- Joins a survey antenna to the top of a rover's mast. One design must fit two seats; 120 a year.
- Datum: the seat's top face.
- Front seat: a 30 × 30 mm aluminium bar with an M8 thread on its axis, 22 mm deep. A plastic cover around the stem has a 25 mm hole and rises 13 mm above the datum.
- Rear seat: a 9 mm thick plastic arm with a 9 mm hole, and an M8 lock nut 9 mm high below it.
- Antenna: 0.38 kg, centred about 40 mm above its base, with a 5/8-11 UNC thread 22 mm deep in that base. It must be locked with its socket turned toward its cable, by a jam nut 8 mm high above the cover.
- Load: three times the antenna's weight, sideways.
- Always outdoors.

Two threads on one axis, outdoors, call for a piece turned from stainless bar; 303 cuts cleanly.

The M8 end is 20 mm long. That passes the arm and its nut, 9 + 9 mm, with 2 mm to spare, and still stops short of the bottom of the 22 mm thread in the bar.

A 24 mm collar, 8 mm high, spreads the clamping force on the plastic arm and goes through the cover's hole. Two flats, 21 mm apart, take a spanner.

The 5/8-11 end reaches 42 mm above the datum. The jam nut lies between 14 and 22 mm, 1 mm clear of the cover, and 20 mm of thread remains for the antenna.

Both threads end in a relief, where the threading tool runs out; the lower one also lets the collar seat. The thinner one is 6 mm: 11 N at about 63 mm gives 0.7 N m, or 33 MPa.

CAD program (CadQuery, mm):

```python
"""Antenna stem."""

import cadquery as cq

SIDES = (-1, 1)
LEAD_IN = 0.5
STUD_D = 15.875
STUD_L = 20
STEM_D, STEM_L, STEM_FLATS, STEM_FLAT_L, STEM_SCREW = 24, 8, 21, 6, 20
ANTENNA_LIFT = 22
STEM_TOP = ANTENNA_LIFT + STUD_L

SCREW_D = 8
SCREW_LEAD_IN, STUD_LEAD_IN = 1, 1.5

# the half section (radius, z)
STEM_OUT = [
    (0, -STEM_SCREW),
    (SCREW_D / 2 - SCREW_LEAD_IN, -STEM_SCREW),
    (SCREW_D / 2, -STEM_SCREW + SCREW_LEAD_IN),
    (SCREW_D / 2, 0),
    (STEM_D / 2 - LEAD_IN, 0),
    (STEM_D / 2, LEAD_IN),
    (STEM_D / 2, STEM_L - LEAD_IN),
    (STEM_D / 2 - LEAD_IN, STEM_L),
    (STUD_D / 2, STEM_L),
    (STUD_D / 2, STEM_TOP - STUD_LEAD_IN),
    (STUD_D / 2 - STUD_LEAD_IN, STEM_TOP),
    (0, STEM_TOP),
]
STEM_RELIEFS = [(6, -3, 3), (12.8, STEM_L, 4)]  # diameter, from z, width

stem = cq.Workplane("XZ").polyline(STEM_OUT).close().revolve(360, (0, 0), (0, 1))

for d, z, width in STEM_RELIEFS:
    relief = cq.Workplane("XY", origin=(0, 0, z)).circle(d / 2 + 4).circle(d / 2).extrude(width)
    stem = stem.cut(relief)

flats = (
    cq.Workplane("XY", origin=(0, 0, STEM_L))
    .pushPoints([(s * (STEM_FLATS / 2 + 2), 0) for s in SIDES])
    .rect(4, STEM_D)
    .extrude(-STEM_FLAT_L)
)
stem = stem.cut(flats)

result = stem
```
